This gear takes power from a ring gear inside a pool robot's wheel and turns a scrubbing brush at 134 rpm. The ring has 53 teeth of module 2, 20° pressure angle, with tips at 51.8 mm and roots at 55.5 mm radius, and its axis is 41 mm away; its teeth are 0.7 mm thinner than standard. Measured outward from the flange of the brush shaft's bearing, 16 mm across, the ring's teeth lie from 3.5 to 11.5 mm, the shaft ends at 14.5 mm and the wheel's web turns at 22 mm. The shaft is 8 mm, with two flats 6 mm apart over its last 10 mm and an M4 hole in its end. The brush takes 0.2 N m, or 1.1 N m when it jams. Sand and pool water reach the teeth. Two per machine make 40,000 a year.

With the ring's 53 teeth at 41 mm, module 2 leaves 53 − 41 = 12 teeth. So few would be weak at the root, so I thicken them by 0.3 mm, which the ring's thin teeth allow with 0.4 mm of backlash left, and make the roots fully round. The jam puts 1,100/12 = 92 N on a tooth 7.5 mm wide, about 25 MPa by 92/(7.5 × 2 × 0.245). Acetal takes that and runs wet without grease.

The tips at 14 mm radius clear the ring's roots by 0.5 mm.

The hub stands out beyond the teeth to reach the shaft's end, where a 2.5 mm floor takes the M4 screw's head. The head still clears the wheel's web. The flats are gripped closely over 6.8 mm, with about 35 MPa at their edges in a jam. A neck on the other side ends 0.4 mm from the bearing's flange and takes side thrust. The whole gear draws from a two-part mould.

The model, in CadQuery:

```python
"""Brush pinion. z points outward; z = 0 is the inner face of its teeth, 3 mm outward from the bearing's flange."""

import math
import cadquery as cq

TRACK_Y = 140.5
LUG_ROWS = [(TRACK_Y, 144), (154.5, 174)]    # the wheels' plain bands run between a row of guides and the teeth, and keep the track on
WHEEL_Y = 142
BAND = (LUG_ROWS[0][1] + 0.5 - WHEEL_Y, LUG_ROWS[1][0] - 0.5 - WHEEL_Y)
MODULE = 2
PINION_TEETH = 12
GEAR_W = 8
PINION_ROOT, PINION_STOUT = 10.1, 0.3        # the pinions' teeth have round roots, and are thicker than the ring's
SHAFT_D = 8
SHAFT_FLAT = 3
SHAFT_END = 155.5
SMALL_BUSH_D = 12
WALL = 2.5


def tan(degrees):
    return math.tan(math.radians(degrees))


def polar(radius, degrees):
    return radius * math.cos(math.radians(degrees)), radius * math.sin(math.radians(degrees))


def peg(z, diameter, length, way=1, draft=0.75):
    """A round boss that narrows along `way`, up (1) or down (-1)."""
    r, end = diameter / 2, z + way * length
    return turned([(0, z), (r, z), (r - length * tan(draft), end), (0, end)])


def turned(points):
    """A half section of (radius, z) points, revolved about the z axis."""
    return cq.Workplane("XZ").polyline(points).close().revolve(360, (0, 0), (0, 1))


def gear(teeth, root, tip, thicker, width):
    """Involute teeth between two radii, 20 degrees pressure angle, the first on +x. A root inside the base circle is fully round."""
    pitch = MODULE * teeth / 2
    base = pitch * math.cos(math.radians(20))

    def involute(r):
        angle = math.acos(min(base / r, 1))
        return math.degrees(math.tan(angle) - angle)

    def at(r, side, tooth):
        half = 90 / teeth + math.degrees(thicker / 2 / pitch) + involute(pitch) - involute(r)
        return polar(r, tooth * 360 / teeth + side * half)

    low = max(root, base)
    middle = (low + tip) / 2
    outline = cq.Workplane("XY").moveTo(*at(low, -1, 0))
    for i in range(teeth):
        outline = (
            outline
            .threePointArc(at(middle, -1, i), at(tip, -1, i))
            .lineTo(*at(tip, 1, i))
            .threePointArc(at(middle, 1, i), at(low, 1, i))
            .threePointArc(polar(root, (i + 0.5) * 360 / teeth), at(low, -1, i + 1))
        )
    return outline.close().extrude(width)


def flat_bore(z0, z1):
    """The seat of an 8 mm shaft with flats toward +x and -x; its mouth, at z0, leads in."""
    grip, r, flat = z1 - 6.8, SHAFT_D / 2 + 0.03, SHAFT_FLAT + 0.08
    flats = [(flat + 0.2, z0), (flat, grip), (flat, z1)]
    between = (
        cq.Workplane("XZ")
        .polyline(flats + [(-x, z) for x, z in reversed(flats)]).close()
        .extrude(SHAFT_D, both=True)
    )
    return turned([(0, z0), (r + 0.2, z0), (r, grip), (r, z1), (0, z1)]).intersect(between)


PINION_Y, PINION_W, PINION_NECK = WHEEL_Y + BAND[0] - 0.5, GEAR_W - 0.5, BAND[0] + 0.1    # the neck reaches down to the bush

seat, web = SHAFT_END - PINION_Y, PINION_W - 3.2
pinion = (
    gear(PINION_TEETH, PINION_ROOT, MODULE * (PINION_TEETH / 2 + 1), PINION_STOUT, PINION_W)
    .union(peg(PINION_W, 13, seat + WALL - PINION_W, draft=1))
    .union(peg(0, SMALL_BUSH_D + 4.4, PINION_NECK, way=-1))
    .cut(flat_bore(web - 0.3, seat))
    .cut(turned([(0, -PINION_NECK), (6.7, -PINION_NECK), (6.6, web), (0, web)]))
    .faces(">Z").workplane().hole(2 * 2.2)
)

result = pinion
```
